Background: a cylinder's driven rod meets its tool plate through a floating joint, so that the rod and two guide rods do not bind. This part holds the rod's stud to the plate. Distances run back from the plate's rear face.
- Stud: head 32 mm across and 6 mm thick, then a 25 mm neck. A spanner hexagon starts at 15.6 mm and must stay accessible.
- Between plate and head lie a hard disc, 32.6 x 1 mm, and a spring set in the head. The spring presses the head away from the plate with 975 N when the head is 0.1 mm clear of the disc.
- The plate may sink 0.4 mm relative to the rod, so the head must slide sideways under spring load.
- Plate: two 5.5 mm holes 44 mm apart; M5 screws reach 12.5 mm past its face.
- Peak pull: 2,150 N.
- Room: 64 mm diameter.
- 600 a year, greased at assembly.

The head slides on this part under constant spring load, so it is C45 steel, turned from bar and nickel plated.

A 33 mm recess takes the head and a 26 mm hole takes the neck. Both leave 0.5 mm of radial room, more than the 0.4 mm that the plate may sink. With less than 0.4 mm, the neck or head could touch and the driven rod would carry more of the payload.

The recess depth sets the spring's force: 1 mm disc, 0.1 mm gap and 6 mm head make 7.1 mm. The floor under the head is 7.9 mm thick. The total of 15 mm ends just short of the stud's hexagon and gives the screws full thread.

When the rod pulls, the floor carries the spring as well: 2,150 + 975 = 3,125 N. Across the middle, counting only the full-height rim, bending is 3,125 / 2 x 13 / (21 x 15² / 6) = 26 MPa.

The outside is 54 mm. That leaves 2.5 mm of wall outside the two M5 threads and 3 mm between them and the recess.

The part in FreeCAD (millimetres):

```python
"""Joint case. Packed with grease; the disc spring holds the stud's head on its floor, with room to float sideways."""

import FreeCAD as App
import Part
from FreeCAD import Vector

EDGE = 0.5
CASE_D, CASE_T, CASE_SPAN = 54, 15, 44
STUD_D = 25
HEAD_D, HEAD_T, FLOAT = 32, 6, 0.5
THRUST_T = 1
DISC_TRAVEL = 0.1  # the spring holds 975 N as fitted; at 1100 N the head's rim lands on the thrust plate
CASE_RECESS = THRUST_T + DISC_TRAVEL + HEAD_T


def pair(span):
    return [(-span / 2, 0), (span / 2, 0)]


def boss(d, z0, z1, x=0, y=0):
    return Part.makeCylinder(d / 2, z1 - z0, Vector(x, y, z0))


case = boss(CASE_D, 0, CASE_T)
case = case.makeChamfer(EDGE, [e for e in case.Edges if isinstance(e.Curve, Part.Circle)])
case = case.cut(boss(STUD_D + 2 * FLOAT, 0, CASE_T))
case = case.cut(boss(HEAD_D + 2 * FLOAT, 0, CASE_RECESS))
for x, y in pair(CASE_SPAN):
    case = case.cut(boss(5, 0, CASE_T, x, y))

result = case
Part.show(result)
```
